Eight posts join the two decks of a small aircraft and keep the space for its electronics.

- The clear height between the decks is 25 mm, the same at all eight places.
- An M3 screw enters each end, through the deck, by 5.4 to 6.2 mm.
- The battery and payload on the upper deck weigh 28 N, shared by the eight.
- Posts beside the arm roots may be pulled with about 100 N.
- Soft sleeves of an antenna mount, bored 5.4 mm, are pushed over the two rear posts and must grip them all round.
- All eight should be interchangeable, and light.
- Outdoors, dry; 80,000 a year.

The sleeves decide the section. A round post 5.5 mm across stretches a 5.4 mm bore evenly, which a hexagon wouldn't, and using it at all eight places leaves one part to make.

It is turned from 6061-T6 bar of that diameter, so only the ends, bore and threads are cut. At 80,000 a year that keeps the cycle short. It is then anodised.

The length is 25 mm. A 2.5 mm hole, the core size for M3, runs right through, which also saves weight. Each end is threaded 8 mm deep, so the longest screw, at 6.2 mm, tightens on the deck before it runs out of thread.

Round the thread, 16.7 mm² of metal remains. A pull of 100 N gives 6 MPa, far below the alloy's yield.

Chamfers of 0.3 mm at the ends help the sleeves to start.

The part in CadQuery (millimetres):

```python
"""Standoff."""

import cadquery as cq

STANDOFF_D, STANDOFF_L, STANDOFF_THREAD = 5.5, 25, 8
M3 = 3
M3_CORE = 2.5
LEAD_IN = 0.3

standoff = (
    cq.Workplane("XY")
    .circle(STANDOFF_D / 2)
    .extrude(STANDOFF_L)
    .edges("%CIRCLE")
    .chamfer(LEAD_IN)
    .faces(">Z")
    .workplane(origin=(0, 0, STANDOFF_L))
    .hole(M3_CORE)
)
for end in (">Z", "<Z"):
    standoff = (
        standoff.faces(end)
        .workplane(origin=(0, 0, 0))
        .circle(M3 / 2)
        .cutBlind(-STANDOFF_THREAD)
    )

result = standoff
```
